A pool robot runs on two endless tracks, which pull it over tiles and up walls and also turn its brushes. Yearly need: 40,000.

Positions are from the drive wheel's axle:

- Drive wheel: 29 teeth, rim radius 46.5 mm.
- Rear wheel: 26 teeth, radius 41.5 mm, 226 mm behind and 5 mm lower.
- Front wheel: 16 teeth, radius 24.9 mm, 77 mm ahead and 18 mm lower.
- Wheel teeth are 3.3 mm high, 19.5 mm wide and 2.9 mm thick at the tip, which lies 0.1 mm inside the rim radius. Their pitch is 10.45 mm, measured 1.75 mm outside the rim radius.
- A fixed shoe over the drive wheel lies 7.3 mm outside its rim radius.
- Across the robot there is room for 40 mm.
- Inside the loop, the track's teeth run between a flange on each wheel, 10.5 mm inboard of the track's middle, and a fixed side cover, 11 mm outboard of it.
- The axles are fixed and there is no tensioner.
- Peak pull is 100 N (4.8 N·m at the drive wheel). It must grip wet tile and stand chlorine and sun.

With fixed axles the track itself must supply the tension, so it is an elastic TPU loop without cords. Eighty teeth at 10.45 mm make 836 mm round the wheels, and the loop is moulded about 10 mm shorter. Stretched on by 1.2%, each run pulls with 62 N once the TPU has settled: 37 x 3.5 mm x 0.012 x 40 MPa.

The band is 3.5 mm thick, and the pitch holds in its middle, where it neither stretches nor shrinks as it bends. The inner teeth are 20 mm wide and 3 mm high, tapering from 6 to 4.2 mm, so they enter between the wheel's teeth with play.

Outside, a rib with three ridges stands over every second gap between the teeth. Band and tread together are 6.5 mm, which leaves 0.8 mm under the shoe. That is less than a tooth's height, so the track cannot jump there.

Peak pull adds about 50 N to the loaded run and takes as much off the other, which stays taut with about 12 N. It stresses the band to 0.9 MPa and stretches its loaded part by 2%, which is the price of leaving out cords. A soft TPU of 12.5 MPa would hold only 20 N in each run: above about 40 N of pull the other run would go slack, peak pull would stretch the loaded part by 6%, and the track could jump or run off where no shoe holds it.

So the track is moulded in a hard TPU, about 50 Shore D, with a modulus of about 80 MPa when new. Held stretched, TPU loses part of its pull over the months, and about 40 MPa must be left after that, in warm water. The end wheels then carry about 125 N at rest, and about 250 N while the track is new. The designers of their bearings and of the chassis are asked to allow for that load and its drag. How much pull the TPU keeps, and the harder tread's grip on wet tile, are still to be tried.

The part in build123d (millimetres):

```python
"""Track, drawn from the side: x runs forward, y up from the floor, z across from the middle of the band. The drive wheel's axle is at x = 89, y = 53."""

import math
from build123d import *

CUT = Mode.SUBTRACT
TRACK_W = 37
TRACK_BAND = 3.5
TREAD = 3
RIDGE_PITCH = 2.7
TOOTH_PITCH, TRACK_TEETH, TOOTH_W, TOOTH_H = 10.45, 80, 20, 3  # the pitch holds in the middle of the band, about which it bends
TRACK_SHORT = 2.5  # moulded, and drawn, that much short at each end: stretched on by 1.2%, its hard TPU still pulls with about 125 N once it has settled
WHEEL_TEETH = {"rear": 26, "drive": 29, "front": 16}
PITCH_R = {k: n * TOOTH_PITCH / math.tau for k, n in WHEEL_TEETH.items()}
WHEEL_R = {k: r - TRACK_BAND / 2 for k, r in PITCH_R.items()}
AXLE = {"rear": (-137, WHEEL_R["rear"] + TRACK_BAND + TREAD), "drive": (89, WHEEL_R["drive"] + TRACK_BAND + TREAD), "front": (166, 35)}


def polar(radius, angle, centre=(0, 0)):
    return centre[0] + radius * math.cos(math.radians(angle)), centre[1] + radius * math.sin(math.radians(angle))


def level(z):
    return Plane.XY.offset(z)


def across(x):
    return Plane.YZ.offset(x)


def oblong(plane, u0, u1, v0, v1, radius=0):
    with BuildSketch(plane) as sketch:
        with Locations(((u0 + u1) / 2, (v0 + v1) / 2)):
            if radius:
                RectangleRounded(abs(u1 - u0), abs(v1 - v0), radius)
            else:
                Rectangle(abs(u1 - u0), abs(v1 - v0))
    return sketch.sketch


def figure(plane, points, radii=()):
    """A polygon; radii round its corners, one for each point."""
    with BuildSketch(plane) as sketch:
        Polygon(*points, align=None)
        for point, radius in zip(points, radii):
            if radius:
                fillet(sketch.vertices().sort_by_distance((*point, 0))[0], radius)
    return sketch.sketch


ROUND_TRIP = ("rear", "drive", "front", "drive")
BEND_AT = {wheel: (y + way * TRACK_SHORT, z) for (wheel, (y, z)), way in zip(AXLE.items(), (1, 0, -1))}  # the centres of the moulded loop


def track_angles():
    """The outward direction of each straight run, in degrees."""
    angles = []
    for a, b in zip(ROUND_TRIP, ROUND_TRIP[1:] + ROUND_TRIP[:1]):
        span = Vector(BEND_AT[b]) - Vector(BEND_AT[a])
        angles.append(math.degrees(math.atan2(span.Y, span.X) - math.acos((WHEEL_R[a] - WHEEL_R[b]) / span.length)))
    return angles


def track_runs(grow=0):
    """Each straight run with the wrap that follows it: start, end, wheel, angle, wrap."""
    angles = track_angles()
    for k, angle in enumerate(angles):
        a, b = ROUND_TRIP[k], ROUND_TRIP[(k + 1) % 4]
        yield polar(WHEEL_R[a] + grow, angle, BEND_AT[a]), polar(WHEEL_R[b] + grow, angle, BEND_AT[b]), b, angle, (angles[(k + 1) % 4] - angle) % 360


def loop(grow, z):
    """The inside of the track, or a line parallel to it."""
    with BuildSketch(level(z)) as sketch:
        with BuildLine():
            for start, end, wheel, angle, wrap in track_runs(grow):
                Line(start, end)
                CenterArc(BEND_AT[wheel], WHEEL_R[wheel] + grow, angle, wrap)
        make_face()
    return sketch.sketch


def along_track(first, step):
    """Places round the inside of the track, counted in teeth along the middle of its band: point, outward angle, and the wheel that it lies on."""
    runs = list(track_runs())
    length = sum(math.dist(a, b) + math.radians(wrap) * PITCH_R[wheel] for a, b, wheel, _, wrap in runs)
    for k in range(TRACK_TEETH // step):
        left = (first + k * step) * length / TRACK_TEETH
        for a, b, wheel, angle, wrap in runs:
            if left < math.dist(a, b):
                yield polar(left, angle + 90, a), angle, None
                break
            left -= math.dist(a, b)
            turn = math.degrees(left / PITCH_R[wheel])
            if turn < wrap:
                yield polar(WHEEL_R[wheel], angle + turn, BEND_AT[wheel]), angle + turn, wheel
                break
            left -= math.radians(wrap) * PITCH_R[wheel]


half = TRACK_W / 2
with BuildPart() as tooth:
    extrude(figure(level(-TOOTH_W / 2), [(1, -3.3), (1, 3.3), (-TOOTH_H, 2.1), (-TOOTH_H, -2.1)]), amount=TOOTH_W)
with BuildPart() as rib:
    loft([oblong(across(TRACK_BAND - 1), -4.4, 4.4, 0.1 - half, half - 0.1), oblong(across(TRACK_BAND + 1.8), -3.7, 3.7, 2.4 - half, half - 2.4)], ruled=True)
    for y in (-RIDGE_PITCH, 0, RIDGE_PITCH):
        loft([oblong(across(TRACK_BAND + 1.8), y - 0.85, y + 0.85, 2.6 - half, half - 2.6), oblong(across(TRACK_BAND + TREAD), y - 0.6, y + 0.6, 4.5 - half, half - 4.5)], ruled=True)
with BuildPart() as track:
    extrude(loop(TRACK_BAND, -half), amount=TRACK_W)
    extrude(loop(0, -half), amount=TRACK_W, mode=CUT)
    with Locations(*[Location(point, angle) for point, angle, _ in along_track(0, 1)]):
        add(tooth.part)
    with Locations(*[Location(point, angle) for point, angle, _ in along_track(0.5, 2)]):
        add(rib.part)

result = track.part
```
